A small gear motor opens and shuts a toy robot's visor. Its pinion drives a wheel on the visor's axle at a third of the motor's speed.

- Shaft: 3 mm, with a flat 1 mm from its centre that runs from 1.7 to 10 mm beyond the motor's face.
- Wheel: acetal, 36 teeth, module 0.5, 20°, profile shift −0.3. It stands 5 to 9 mm from the motor's face, and its axis is 12 mm from the shaft's.
- Torque at the shaft when a child holds the visor: 0.057 N·m.
- It runs dry, and should be quiet.
- Quantity: 60,000 a year.

A third of 36 is 12 teeth, and 0.5 × (12 + 36) / 2 gives the 12 mm between axes. Twelve teeth are few enough for the cutter form to undercut their roots. A profile shift of +0.3 prevents that, and the wheel's −0.3 keeps the centre distance unchanged.

Plain acetal squeaks and wears when it runs dry on an acetal wheel. The pinion is therefore to be moulded in a stock acetal grade with about 2% silicone, which runs quietly on plain acetal without grease. Moulding forms teeth and bore in one shot. The pinion is 4 mm wide, to use the wheel's whole face. A stalled motor puts 0.057 / 0.003 = 19 N on a tooth, or about 19 / (4 × 0.5 × 0.25) = 38 MPa, which acetal stands for short spells.

The bore repeats the shaft's D, so the flat carries the torque. It is 0.05 mm undersize, which holds the pinion in place without a screw. Between bore and tooth roots 1 mm is left.

CAD program (build123d, mm):

```python
"""Visor pinion. z = 0 is its end toward the motor, 5 mm from the motor's face; Z points away from the motor."""

import math
from build123d import *

GRIP = 0.05
MODULE = 0.5
SHIFT, BACKLASH = 0.3, 0.1
GEAR_B = 4
VISOR_PINION = 12


def tan(degrees):
    return math.tan(math.radians(degrees))


def polar(radius, degrees, centre=(0, 0)):
    return centre[0] + radius * math.cos(math.radians(degrees)), centre[1] + radius * math.sin(math.radians(degrees))


def block(x0, x1, y0, y1, z0, z1):
    return Solid.make_box(x1 - x0, y1 - y0, z1 - z0, Plane((x0, y0, z0)))


def post(at, d, z0, z1, draft=0.0):
    """A round post or hole along Z, d across at z0, narrowing toward z1 by the draft."""
    plane = Plane((at[0], at[1], z0), x_dir=(1, 0, 0), z_dir=(0, 0, z1 - z0))
    high = abs(z1 - z0)
    return Solid.make_cone(d / 2, d / 2 - high * tan(draft), high, plane) if draft else Solid.make_cylinder(d / 2, high, plane)


def gear_face(teeth, shift):
    """Involute teeth of 20 degrees, with a tooth on +X."""
    pitch = MODULE * teeth / 2
    base, root, tip = pitch * math.cos(math.radians(20)), pitch - MODULE * (1.25 - shift), pitch + MODULE * (0.9 + shift)
    involute = lambda r: math.sqrt((r / base) ** 2 - 1) - math.acos(base / r)
    half = lambda r: math.degrees((MODULE * (math.pi / 2 + 2 * shift * tan(20)) - BACKLASH / 2) / (2 * pitch) + involute(pitch) - involute(max(r, base)))
    radii = [root, (root + tip) / 2, tip]
    edges = []
    for turn in (k * 360 / teeth for k in range(teeth)):
        up, down = ([polar(r, turn + way * half(r)) for r in radii[::-way]] for way in (-1, 1))
        edges += [Edge.make_three_point_arc(*up), Edge.make_line(up[-1], down[0]), Edge.make_three_point_arc(*down),
                  Edge.make_line(down[-1], polar(root, turn + 360 / teeth - half(root)))]
    return Face(Wire(edges))


def cut(*shapes):
    add(shapes, mode=Mode.SUBTRACT)


def teeth(count, shift, z0, z1):
    extrude(gear_face(count, shift).moved(Pos(0, 0, z0)), z1 - z0, dir=(0, 0, 1))


def d_shaft(z0, z1, grow=0.0):
    """The gear motor's 3 mm shaft with its flat."""
    return post((0, 0), 3 + 2 * grow, z0, z1) & block(-3, 1 + grow, -3, 3, min(z0, z1), max(z0, z1))


with BuildPart() as part:
    teeth(VISOR_PINION, SHIFT, 0, GEAR_B)
    cut(d_shaft(0, GEAR_B, -GRIP / 2))

result = part.part
```
